- Job: keep gloves and drips off a flight control board that is exposed whenever the batteries are changed.
- Datum: centre of the board's top face, x along its length.
- Board: 110 x 44 x 1.6 mm, with four 3.2 mm holes at x ±40, y ±14.
- Under each hole sits a soft mount with an M3 socket 4 mm deep.
- All plugs enter at the two short ends, along x.
- Parts on the board need 8 mm of free height.
- A ballast plate 1.21 mm thick lies on top of the cover, with holes on the same pattern.
- Free room: 27 mm to each side of the centre line, in which the board also swings on its mounts.
- Damp air, spray mist on gloves.
- 30 a year, with no money for tooling.

The cover must sit on the board without touching its parts, and leave both ends open. I make it a channel 112 mm long and 47 mm wide, with 1.2 mm walls. Its sides reach down to the board's underside, so drips run off past the edge.

Four posts of 6.5 mm stand on the board round its holes. They carry the ballast plate and take the screws' pressure, so the thin roof isn't bent. The height of 10 mm leaves 8.8 mm free inside. It also suits a standard M3 x 16 screw: after plate, cover and board, 16 - 1.21 - 10 - 1.6 = 3.2 mm of thread is left for the 4 mm socket.

Sintered PA12 needs no tool at 30 a year, and it insulates if it is pressed against a live part. At half-width 23.5 mm, the cover keeps 3.5 mm for the swing.

CAD program (CadQuery, mm):

```python
"""Board cover. Stands on the flight board on four posts and keeps gloves and drips off it; the ends are open for the plugs."""

import cadquery as cq

SIDES = (1, -1)
BOND = 0.3  # play between the board's long edge and the wall, on each side
CLEAR = {3: 3.4, 4: 4.5, 6: 6.6}
FLIGHT_BOARD = (110, 44, 1.6)
FLIGHT_HOLES = (40, 14)
COVER_H = 10
COVER_WALL = 1.2
COVER_POST = 6.5


def corners(x, y):
    return [(sx * x, sy * y) for sy in SIDES for sx in SIDES]


length, width, skirt = FLIGHT_BOARD[0] + 2, FLIGHT_BOARD[1] + 2 * BOND, -FLIGHT_BOARD[2]

channel = (
    cq.Workplane("XY", origin=(0, 0, skirt))
    .rect(length, width)
    .extrude(COVER_H - COVER_WALL - skirt)
)
posts = cq.Workplane("XY").pushPoints(corners(*FLIGHT_HOLES)).circle(COVER_POST / 2).extrude(COVER_H)
holes = cq.Workplane("XY").pushPoints(corners(*FLIGHT_HOLES)).circle(CLEAR[3] / 2).extrude(COVER_H)

cover = (
    cq.Workplane("XY", origin=(0, 0, skirt))
    .rect(length, width + 2 * COVER_WALL)
    .extrude(COVER_H - skirt)
    .cut(channel)
    .union(posts)
    .cut(holes)
)

result = cover
```
